- Holds one corner of a sheet-steel battery and control box down on a vehicle's deck.
- Datum: the outer face of the box's end wall, at deck level. An M8 thread in the deck lies 18 mm out from it.
- The box with its contents weighs about 20 kg. In a jolt of three times its weight, one foot may take half: 300 N upward.
- Sideways from the screw's centre there are 16 mm free on one side and 19 on the other. At one of the box's four feet, a corner guard, 3 mm thick on the end wall and 12 to 32 mm above the deck, leaves only 13 of the 19.
- From 7 to 25 mm above the deck, a door pull passes 4 mm out from the wall.
- The screw is driven from above. The end wall is 1.2 mm steel.
- Outdoors. 400 a year.

An angle does this with one bend: one leg is welded to the end wall, the other lies on the deck under the screw. The door pull limits the upright leg to 4 mm, so I take 3 mm S235, which leaves 1 mm.

The foot is 24 mm wide, which keeps it inside the free space on both sides. Beside the corner guard only 1 mm is left, so there the weld on that edge stops below the guard. Its 22 mm upright leg spreads the weld over the thin wall. The 9 mm hole sits 18 mm out, where the screw's head clears the inside of the bend by 5 mm. The toe is rounded about the hole.

The moment grows round the bend as far as the middle of the upright leg, 16.5 mm from the screw, so 300 N gives 4.95 N m on a 24 x 3 section: 138 MPa, 59% of yield. The blank is laser-cut with its hole, so nothing is drilled afterwards.

The model, in CadQuery:

```python
"""Box foot. Welded to an end wall, which is at y = 0."""

import cadquery as cq

CLEAR = {3: 3.4, 4: 4.5, 5: 5.5, 6: 6.6, 8: 9, 10: 11, 12: 13.5}
BOX_FOOT_W = 24
BOX_FOOT_OUT = 18
BOX_FOOT_H = 22
ANGLE_T = 3

r = BOX_FOOT_W / 2

# The angle, with an inside bend radius of ANGLE_T
angle = (
    cq.Workplane("YZ")
    .moveTo(0, BOX_FOOT_H)
    .lineTo(0, 2 * ANGLE_T)
    .tangentArcPoint((2 * ANGLE_T, 0), relative=False)
    .lineTo(BOX_FOOT_OUT, 0)
    .lineTo(BOX_FOOT_OUT, ANGLE_T)
    .lineTo(2 * ANGLE_T, ANGLE_T)
    .tangentArcPoint((ANGLE_T, 2 * ANGLE_T), relative=False)
    .lineTo(ANGLE_T, BOX_FOOT_H)
    .close()
    .extrude(r, both=True)
)

# The round end and its screw hole
end = (
    cq.Workplane("XY")
    .moveTo(-r, BOX_FOOT_OUT)
    .threePointArc((0, BOX_FOOT_OUT + r), (r, BOX_FOOT_OUT))
    .close()
    .extrude(ANGLE_T)
)
hole = (
    cq.Workplane("XY")
    .center(0, BOX_FOOT_OUT)
    .circle(CLEAR[8] / 2)
    .extrude(ANGLE_T)
)

result = angle.union(end).cut(hole)
```
